The winder's turn counter is zeroed by swinging one piece 33° on an 8 mm shaft. Please design that piece. Sizes are from the shaft axis at rest, x from mid-counter.

- Shaft: an upright 2.5 mm cross pin at x = 35.3 brings up to 1.77 N m.
- Five carry pinions, 12.2 mm long, 13.8 mm pitch, the first from x = -35.25, turn on a 3 mm rod 16.5 mm ahead. They lift with the piece and keep their places. A moulding scar on each left end needs 0.5 mm more room.
- Five heart cams: at full swing, press their notches 16.2 mm ahead, 22.8 mm below. Slots are 2.9 mm wide, centred from x = -30.7, same pitch.
- Rest stop: 8.5 mm behind, 23.6 mm below, x = -3.1.
- Return spring: 11.6 mm across, round the shaft, x = -6.6 to 2.6. Its leg pushes 3.7 mm behind, 10 mm below.
- Case sides: x = ±38.5; leave 0.15 mm float at the right.

Damp indoor air. 5,000 a year. Any mould must open in two halves, without slides.

One piece has to carry five pinions and press five hearts, all in step. I die-cast it in zinc, since 5,000 a year pays for the tool. Every web tapers 0.6° from a flat back, so two tool halves release it. The shaft and rod bores run across that pull and are drilled afterwards.

Two end ears hold the rod. Four fins between them stop short of it and make 12.4 mm bays, which leave each pinion 0.1 mm at either end. A 0.5 mm step in the bay's left wall clears the moulding scar.

The fingers are 1.4 mm thick at the nose, where 0.75 mm stays free on each side in the slots. A 0.7 mm nose radius lets them slide down the hearts into the notches. The middle finger's back meets the rest stop.

The fingers press 28 mm from the axis: 1.77 / 0.028 = 63 N. If one jammed heart took it all, 63 N × 13.5 mm on 5 mm³ is 170 MPa at the finger's root. That is to be tested.

A thicker hub at the right takes the cross pin and runs to 0.15 mm from the case.

CAD program (CadQuery, mm):

```python
"""Carrier. The origin is on the shaft axis at mid-counter. The shaft lies along z, which is the brief's x; here x points ahead and y up."""

from math import cos, radians, sin, tan
import cadquery as cq


def polar(r, angle, at=(0, 0)):
    return at[0] + r * cos(radians(angle)), at[1] + r * sin(radians(angle))


MODULE = 1
PINION_Z, WHEEL_Z, CRANK_Z, TAKEOFF_Z = 19, 38, 76, 48
COUNTER_Z = 60  # one count for each turn of the spindle
TO_LAY, TO_CRANK, TO_AXLE = 212, 282, 0
SPINDLE = (0, 162)
LAY = polar(MODULE * (PINION_Z + WHEEL_Z) / 2, TO_LAY, SPINDLE)
CRANK = polar(MODULE * (PINION_Z + CRANK_Z) / 2, TO_CRANK, LAY)
SWELL = 0.2  # room for the nylon counter gear in damp air
AXLE = polar(MODULE * (TAKEOFF_Z + COUNTER_Z) / 2 + SWELL, TO_AXLE, CRANK)
SEAT = 8
FLOAT = 0.3  # end float
DRUMS = 5
DRUM_Z = 20
CARRY_Z = 8
CARRY_MODULE = 1.5
SWING = 33
CARRY_AT = 95
PIVOT_AT = 131
PIVOT_R = 28
HEART_AT = 217
PIVOT = polar(PIVOT_R, PIVOT_AT, AXLE)
CARRY = polar(CARRY_MODULE * (DRUM_Z + CARRY_Z) / 2 + SWELL, CARRY_AT, AXLE)
CARRY_ARM = (CARRY[0] - PIVOT[0], CARRY[1] - PIVOT[1])
CASE = 40
BODY_T = 1.5
INSIDE = CASE - BODY_T
CLIP_T = 0.6
BUSH_L = 3
BUSH_T = 0.75
END_PLAY = 0.1  # at each end of a pinion, and of the one bush that locates the axle
STACK_END = CASE + BUSH_T - BUSH_L - END_PLAY - CLIP_T
DRUM_PITCH = 13.8
DRUM_GAP = 0.05
DRUM_NOSE = 0.15
BAND = (4.8, 9.8)
HEART_R, HEART_W, NOTCH_SLOPE = (2.7, 13), 2.7, 30  # at the notch and at the point
DRUM_X = [STACK_END - (DRUMS - i) * DRUM_PITCH for i in range(DRUMS)]
ROD_HOLE = 3.1
SIDE_ROOM = 0.7
FIN_STEP_AT, FIN_STEP = 3.4, 0.5  # a step in each fin clears its pinion's gate scar
FIN_T, FINGER_T, EAR_R, EAR_X, CARRIER_DRAFT = 1.4, 1.4, 6.5, INSIDE - FLOAT / 2, 0.6
CARRY_X = [x - DRUM_PITCH + BAND[1] + SIDE_ROOM for x in DRUM_X]
FIN_X = [CARRY_X[0] - END_PLAY - FIN_T / 2 + i * DRUM_PITCH for i in range(DRUMS + 1)]
FINGER_X = [x + (HEART_W - DRUM_GAP - DRUM_NOSE) / 2 for x in DRUM_X]
NOSE_R, NOSE_ANGLE = 0.7, 20  # a finger's round nose, which lies in the heart's notch at the end of the swing
NOSE = polar(HEART_R[0] + NOSE_R / cos(radians(NOTCH_SLOPE)), HEART_AT - SWING, polar(-PIVOT_R, PIVOT_AT - SWING))
DIMPLE_H = 3.5
BRIDGE = SEAT + BODY_T + DIMPLE_H - PIVOT[0]  # the carrier's back, from its pivot
BRIDGE_TOP, BRIDGE_LOW, BRIDGE_EDGE = -2.5, -14.5, (-3.7, -10)
RESET_HOLE = 8.1
RESET_PIN = 2.5
RESET_PIN_X = (FIN_X[-1] - FIN_T / 2 + EAR_X) / 2
SQUARE_R = 4


def outline(*corners):
    """A polygon; a corner (x, y, r) is rounded."""
    points = [c[:2] for c in corners]
    sketch = cq.Sketch().polygon(points + points[:1])
    for x, y, r in (c for c in corners if len(c) == 3):
        sketch = sketch.reset().vertices(cq.selectors.NearestToPointSelector((x, y, 0))).fillet(r)
    return sketch.reset()


def prism(shape, plane, start, end):
    """A sketch extruded between two distances from a plane."""
    return cq.Workplane(plane).workplane(offset=start).placeSketch(shape).extrude(end - start)


def carrier_web(shape, x, t, at):
    """A drafted web of the carrier, t thick at a distance ahead of the pivot."""
    side = [(u, t / 2 + (at - u) * tan(radians(CARRIER_DRAFT))) for u in (BRIDGE, PIVOT_R)]
    draft = outline(*[(u, x - h) for u, h in side], *[(u, x + h) for u, h in side[::-1]])
    return prism(shape, "XY", x - t, x + t).intersect(prism(draft, "XZ", -CASE, CASE))


def carrier_casting():
    """A bridge with five fingers for the hearts, two ears for the pinion shaft, and fins that keep each pinion in its place."""
    (u, v), (edge, level) = CARRY_ARM, BRIDGE_EDGE
    beak, slope = NOSE[0] + NOSE_R / sin(radians(NOSE_ANGLE)), tan(radians(NOSE_ANGLE))
    finger = outline((BRIDGE, NOSE[1] - (beak - BRIDGE) * slope), (beak, NOSE[1], NOSE_R), (edge + 0.5, NOSE[1] + (beak - edge - 0.5) * slope, 3), (edge - 0.8, level), (BRIDGE, level))
    root = [(0, EAR_R, 20), (BRIDGE, EAR_R + 0.5), (BRIDGE, level + 1), (2, -EAR_R, 20)]
    ear = outline(*root, (u + 3.5, v - 3.2, 3), (u + 3.5, v + 3.2, 3))
    fin = outline(*root, (u - 1.8, v - 3.5, 1), (u - 1.8, v + 3.5, 1))
    hub = outline((BRIDGE, -EAR_R - 0.2), (EAR_R, 0.3 - EAR_R, 6), (EAR_R, EAR_R - 0.3, 6), (BRIDGE, EAR_R + 0.2))
    step = outline((0, -FIN_STEP), polar(2 * EAR_R, -CARRIER_DRAFT, (0, -FIN_STEP)), (2 * EAR_R, FIN_T), (0, FIN_T))

    bridge = outline((BRIDGE, BRIDGE_LOW), (edge - 0.3, level - 2, 1), BRIDGE_EDGE, (BRIDGE + 2, BRIDGE_TOP - 0.3, 1), (BRIDGE, BRIDGE_TOP))
    casting = prism(bridge, "XY", FIN_X[0], FIN_X[-1])
    for x in FINGER_X:
        casting = casting.union(carrier_web(finger, x, FINGER_T, NOSE[0]))
    for x in FIN_X:
        casting = casting.union(carrier_web(fin if x in FIN_X[1:-1] else ear, x, FIN_T, u - SQUARE_R))
    step_cutter = prism(step, "XZ", -EAR_R, EAR_R)
    for x in FIN_X[:-1]:
        casting = casting.cut(step_cutter.translate((u - FIN_STEP_AT, v, x + FIN_T / 2)))
    return casting.union(carrier_web(hub, (FIN_X[-1] + EAR_X) / 2, EAR_X - FIN_X[-1], BRIDGE))


carrier = (
    carrier_casting()
    .cut(cq.Workplane("XY").circle(RESET_HOLE / 2).extrude(2 * CASE, both=True))
    .cut(cq.Workplane("XY").center(*CARRY_ARM).circle(ROD_HOLE / 2).extrude(2 * CASE, both=True))
    .cut(cq.Workplane("XZ", origin=(0, 0, RESET_PIN_X)).circle(RESET_PIN / 2).extrude(2 * CASE, both=True))
)

result = carrier
```
